We need the wall through which three live bars leave a cable box for an overhead duct. The box is 432 x 406, and this wall closes one end of it.

All positions are in mm from the box's centre line and underside.

- Floor and both sides end against its inner face. The sides have rims 20 wide on top.
- The lid rests on top, with M5 screws at ±135, 12 in from the outer face.
- The duct's end flange, 232 x 168, bears on the outer face, centred 112 up. It has M8 bolts at ±100, in rows 44, 112 and 180 up.
- An insulating plate of 164 x 112 sits on that flange, inside this wall's opening.
- A hanger angle lies across the outside from 201 to 241 up.

Until the box is hung, it overhangs the duct and bends this joint with an estimated 175 N m. Earth faults of 30 kA also cross it. Plan on 1,000 a year.

The overhang pulls on the upper two bolts: 175 N m / 0.136 m between outer rows is 1.29 kN, or about 640 N each. That pull bends the sheet beside a large opening, so the wall is 3 mm thick. The hanger angle above helps to pass it to the sides.

It is laser-cut and folded from DC01, then welded to floor and sides and painted, with the earth faces masked. The sheet covers the full 432 x 406, so the other walls simply butt against it.

The opening is 166 x 114, which leaves 1 mm round the insulating plate. Six 9 mm holes take the M8 bolts.

On top, a rim turns 20 mm inward as a seat for the lid. It is 390 wide and so clears each side's rim by 1 mm. Notches 7.5 deep beside it keep the fold from tearing the corners. Two 6.4 mm holes in the rim take clinch nuts for the lid.

The part in CadQuery (millimetres):

```python
"""Duct wall."""

import cadquery as cq

AXIS_Z = 112
THICK = 2  # sheet of the box's other walls; here only the radius of this wall's corners
CLEAR_M8 = 9
CLINCH_M5 = 6.4
BOX_W = 432
BOX_H = 406
RIM = 20
RIM_SCREW = 12  # screw line from the outer face
LID_SCREW_X = 135
DUCT_WALL_T = 3
OPENING_W, OPENING_H, OPENING_R = 166, 114, 8
NECK_X, NECK_PITCH = 100, 68
SIDES = (-1, 1)

END_LID_SCREWS = [(s * LID_SCREW_X, RIM_SCREW) for s in SIDES]
NECK_BOLTS = [(s * NECK_X, k * NECK_PITCH) for s in SIDES for k in (-1, 0, 1)]
RELIEF = 2.5  # depth of the reliefs beside a flange, in thicknesses
PANEL_RIM_W = BOX_W - 2 * RIM - 2


def end_wall(thickness):
    """Its outer face is y = 0; the rim turns in toward +y, between the rims of the sides."""
    relief = RELIEF * thickness
    bend = 2 * thickness  # outer radius of the bend
    panel = (
        cq.Workplane("XZ", origin=(0, 0, BOX_H / 2))
        .rect(BOX_W, BOX_H)
        .extrude(-thickness)
        .edges("|Y")
        .fillet(THICK)
    )
    notch = (
        cq.Workplane("XZ", origin=(0, 0, BOX_H))
        .rect(PANEL_RIM_W + 2 * thickness, 2 * relief)
        .extrude(-thickness)
    )
    rim = (
        cq.Workplane("YZ")
        .moveTo(0, BOX_H - relief)
        .lineTo(0, BOX_H - bend)
        .tangentArcPoint((bend, BOX_H), relative=False)
        .lineTo(RIM, BOX_H)
        .lineTo(RIM, BOX_H - thickness)
        .lineTo(bend, BOX_H - thickness)
        .tangentArcPoint((thickness, BOX_H - bend), relative=False)
        .lineTo(thickness, BOX_H - relief)
        .close()
        .extrude(PANEL_RIM_W / 2, both=True)
    )
    return panel.cut(notch).union(rim)


opening = (
    cq.Workplane("XZ", origin=(0, 0, AXIS_Z))
    .rect(OPENING_W, OPENING_H)
    .extrude(-DUCT_WALL_T)
    .edges("|Y")
    .fillet(OPENING_R)
)
neck_holes = (
    cq.Workplane("XZ", origin=(0, 0, AXIS_Z))
    .pushPoints(NECK_BOLTS)
    .circle(CLEAR_M8 / 2)
    .extrude(DUCT_WALL_T, both=True)
)
lid_holes = (
    cq.Workplane("XY", origin=(0, 0, BOX_H))
    .pushPoints(END_LID_SCREWS)
    .circle(CLINCH_M5 / 2)
    .extrude(DUCT_WALL_T, both=True)
)

result = end_wall(DUCT_WALL_T).cut(opening).cut(neck_holes).cut(lid_holes)
```
